- Tray of the controller case on top of a desktop robot's deck.
- Datum: deck centre, z = 0 at its surface, y to the rear.
- Deck: 92 mm wide, rear edge at y = 56, M2 screws at x = ±22, y = ±12. Another unit stands in front of y = −29.
- A locating ring at the centre has a head 15 mm square, turned 45°, 1.6 mm high; the battery lead comes up through it.
- Circuit board: 35 × 30 mm, centred on y = 28, M2 screws at ±14.7 and ±12.2 mm from there. Solder legs hang below it.
- Cover: meets the tray at z = 12, with M2 screws from above at x = ±28.5, y = −14, and lugs inside the rear wall with screws at x = ±10, z = 9.
- Front wall: a switch plate 28 × 15.5 mm centred on the rim, a PC socket 7.8 × 2.8 mm with 10.4 mm wide ears at x = 22, and two flat leads at x = −22.
- Load: fingers on switch and plugs.
- 2,000 a year.

The tray has to hold a board, a switch and a socket with few screws. I mould it in ABS with 1.6 mm walls, 85 mm wide and 76.5 mm long, inside the deck's edges.

A square opening in the floor drops over the ring's head with 0.15 mm of play and centres the tray, then four screws hold it. Four posts carry the board at 4.9 mm, which leaves 3.3 mm above the floor for the solder legs.

The front openings are all notches in the rim, so they form in the mould's opening direction and the parts drop in from above. Two ribs stand behind the switch plate's flange, and a saddle stands behind the ears of the PC socket. The cover then traps both. The ribs are 2.5 mm wide and 4 mm deep, because a finger's 10 N on the switch puts at least 5 N on the top of each, 8.4 mm above the floor. On a root only 1.6 mm deep, those 42 N mm would make 39 MPa in the rib on the side of the leads, which stands alone, and that is about where ABS yields. At 4 mm, even the whole 10 N on one rib makes only 13 MPa. Their sink marks lie underneath, against the deck. The other rib is joined to the saddle, whose own root is 13.5 mm wide and 1.6 mm deep: 10 N from a plug, even at the rim, 10.4 mm above the floor, makes 18 MPa there. The window for the leads is 10 mm wide and 3 mm deep.

Two posts reach up to the rim for the cover's front screws. Only the screw holes in the rear wall need side cores.

The model, in FreeCAD:

```python
"""Case base."""

import math
import FreeCAD as App
import Part
from FreeCAD import Vector

DRAFT = 0.6
PIN_DRAFT = 0.55
M2_PILOT, M2_CLEAR, M2_SINK = 1.6, 2.1, 3.7
ROWS = [12, 22, 32, 42, 52]
COLUMNS = (10, 22, 42)
BOX_HOLES = [(a * COLUMNS[1], b * ROWS[0]) for a in (1, -1) for b in (1, -1)]
SHELL_WALL = 1.6
SHELL_SEAM = 12
SHELL_TOP = 29.5
SHELL_FRONT, SHELL_REAR, SHELL_NOSE, SHELL_HALF, SHELL_WAIST = -20.5, 56, 34.5, 42.5, 8
COVER_SCREWS = [(28.5, -14), (-28.5, -14)]
TAIL_SCREWS, TAIL_SEAT, TAIL_LUG = [(10, 9), (-10, 9)], SHELL_REAR - 0.3, 49.4  # x and z in the rear wall
WINDOW_X, WINDOW_W, WINDOW_H, SLOT_Y, SLOT_LONG, SLOT_H = 22, 10, 3, 32, 19, 1.8
LOCK_HEAD = 15
SWITCH_PLATE_W = 28
SWITCH_PLATE_H = 15.5
SWITCH_PLATE_T = 4.5
PC_W = 7.8
PC_EARS = (1.7, 3)
BOARD_Y = 28
BOARD_Z = 4.9
BOARD_HOLES = [(a * 14.7, b * 12.2) for a in (1, -1) for b in (1, -1)]


def layer(xs, ys, z0, z1, draft=0):
    """Extrudes a rectangle from z0 to z1, narrowing toward z1 by the draft."""
    t = abs(z1 - z0) * math.tan(math.radians(draft))
    return Part.makeLoft([rect(xs, ys, z0), rect(xs, ys, z1, t)], True, True)


def rounds(points, d, z0, z1, draft=0):
    """Round bosses or holes from z0 to z1."""
    h = abs(z1 - z0)
    axis = Vector(0, 0, 1 if z1 > z0 else -1)
    if draft:
        end = d / 2 - h * math.tan(math.radians(draft))
        return [Part.makeCone(d / 2, end, h, Vector(x, y, z0), axis) for x, y in points]
    return [Part.makeCylinder(d / 2, h, Vector(x, y, z0), axis) for x, y in points]


def deep_holes(points, d, mouth, end):
    """Cored holes with draft; d is their size half way down."""
    return rounds(points, d + abs(end - mouth) * math.tan(math.radians(PIN_DRAFT)), mouth, end, PIN_DRAFT)


def rect(xs, ys, z, inset=0):
    x0, x1 = min(xs) + inset, max(xs) - inset
    y0, y1 = min(ys) + inset, max(ys) - inset
    return Part.makePolygon([Vector(x0, y0, z), Vector(x1, y0, z), Vector(x1, y1, z), Vector(x0, y1, z), Vector(x0, y0, z)])


def lock_head(play, height):
    h = LOCK_HEAD / 2 + play
    head = Part.makeBox(2 * h, 2 * h, height, Vector(-h, -h, 0))
    corners = [e for e in head.Edges if e.BoundBox.XLength < 0.01 and e.BoundBox.YLength < 0.01]
    head = head.makeFillet(1.5, corners)
    return head.rotated(Vector(0, 0, 0), Vector(0, 0, 1), 45)


def arc_points(centre, radius, a, b):
    """Start, middle and end of an arc between the unit directions a and b."""
    middle = a + b
    middle.normalize()
    return [centre + a * radius, centre + middle * radius, centre + b * radius]


def shell_outline(inset, z, narrowing=0):
    """The rounded outline at height z, drawn in by the narrowing."""
    front, rear, nose, half = SHELL_FRONT + inset, SHELL_REAR - inset, SHELL_NOSE - inset, SHELL_HALF - inset
    radius = 3 - min(inset, 2)
    side = Part.Circle(Vector(nose, front, z), Vector(nose + 1.2, -4 + inset / 2, z), Vector(half, SHELL_WAIST + inset / 2, z))
    c = side.Center
    reach = side.Radius + radius

    # centres of the corner rounds
    low = Vector(c.x - math.sqrt(reach**2 - (front + radius - c.y)**2), front + radius, z)
    high = Vector(half - radius, c.y + math.sqrt(reach**2 - (half - radius - c.x)**2), z)
    back = Vector(half - radius, rear - radius, z)
    from_low = (c - low) * (1 / reach)
    from_high = (c - high) * (1 / reach)

    r = radius - narrowing
    arcs = [
        arc_points(low, r, Vector(0, -1, 0), from_low),
        arc_points(c, side.Radius + narrowing, from_low * -1, from_high * -1),
        arc_points(high, r, from_high, Vector(1, 0, 0)),
        arc_points(back, r, Vector(1, 0, 0), Vector(0, 1, 0)),
    ]
    arcs += [[Vector(-p.x, p.y, p.z) for p in reversed(a)] for a in reversed(arcs)]
    edges = []
    for a, b in zip(arcs, arcs[1:] + arcs[:1]):
        edges.append(Part.Arc(*a).toShape())
        if (b[0] - a[2]).Length > 1e-5:
            edges.append(Part.makeLine(a[2], b[0]))
    return Part.Wire(edges)


def base_form(inset):
    """The tray as a solid; with an inset, the room in it."""
    bottom = inset - 1
    narrowing = (SHELL_SEAM - bottom) * math.tan(math.radians(1))
    form = Part.makeLoft([shell_outline(inset, SHELL_SEAM), shell_outline(inset, bottom, narrowing)], True, True)
    side = [(29, inset), (SHELL_HALF + 1, inset + 4.5), (SHELL_HALF + 1, SHELL_TOP)]
    points = [Vector(x, -2 * SHELL_REAR, z) for x, z in side + [(-x, z) for x, z in reversed(side)]]
    section = Part.Face(Part.makePolygon(points + points[:1]))
    return form.common(section.extrude(Vector(0, 4 * SHELL_REAR, 0)))


def rim_notches():
    """The opening for the switch plate in the tray, and the windows for leads and PC socket."""
    x, h = SWITCH_PLATE_W / 2 + 0.25, SWITCH_PLATE_H / 2 + 0.1
    notches = [layer((-x, x), (SHELL_FRONT - 3, SHELL_FRONT + SHELL_WALL + 0.5), SHELL_SEAM, SHELL_SEAM - h, DRAFT)]
    for s in (1, -1):
        notches.append(layer((s * (WINDOW_X - WINDOW_W / 2), s * (WINDOW_X + WINDOW_W / 2)), (SHELL_FRONT - 3, SHELL_FRONT + 3), SHELL_SEAM, SHELL_SEAM - WINDOW_H, 15))
        notches.append(layer((s * (SHELL_HALF - 3), s * (SHELL_HALF + 3)), (SLOT_Y - SLOT_LONG / 2, SLOT_Y + SLOT_LONG / 2), SHELL_SEAM, SHELL_SEAM - SLOT_H, 5))
    return notches


def tail_holes(d, start):
    """Holes for the two screws in the rear wall, from y = start outward."""
    return [Part.makeCylinder(d / 2, 10, Vector(x, start, z), Vector(0, 1, 0)) for x, z in TAIL_SCREWS]


outer, room, notches, w = base_form(0), base_form(SHELL_WALL), rim_notches(), SHELL_WALL
posts = [(x, y + BOARD_Y) for x, y in BOARD_HOLES]

bosses = rounds(posts, 4.6, w - 0.5, BOARD_Z, 1)
bosses += rounds(COVER_SCREWS, 4.8, w - 0.5, SHELL_SEAM, DRAFT)
for s in (1, -1):
    behind = SHELL_FRONT + SWITCH_PLATE_T - 1.3
    bosses.append(layer((s * 13, s * 15.5), (behind, behind + 4), w - 0.5, SHELL_SEAM - 2, DRAFT))  # hold the switch plate's flange against a finger
ears = SHELL_FRONT + PC_EARS[1] + 0.1
bosses.append(layer((15, COVER_SCREWS[0][0]), (ears, ears + 1.6), w - 0.5, SHELL_SEAM, DRAFT))  # saddle behind the ears of the PC socket
tray = outer.cut(room).multiFuse(bosses).removeSplitter()

cuts = [layer((WINDOW_X - PC_W / 2 - 0.25, WINDOW_X + PC_W / 2 + 0.25), (ears - 1, ears + 2.6), SHELL_SEAM, SHELL_SEAM - WINDOW_H, 3)]
cuts += notches
cuts.append(lock_head(0.15, w))
cuts += rounds(BOX_HOLES, M2_CLEAR, 0, w)
cuts += tail_holes(M2_CLEAR, TAIL_LUG)
cuts += tail_holes(M2_SINK + 0.3, TAIL_SEAT)
cuts += rounds(posts, M2_PILOT, 0, BOARD_Z)
cuts += deep_holes(COVER_SCREWS, M2_PILOT, SHELL_SEAM, SHELL_SEAM - 8)
for c in cuts:
    tray = tray.cut(c)

result = tray.removeSplitter()
Part.show(result)
```
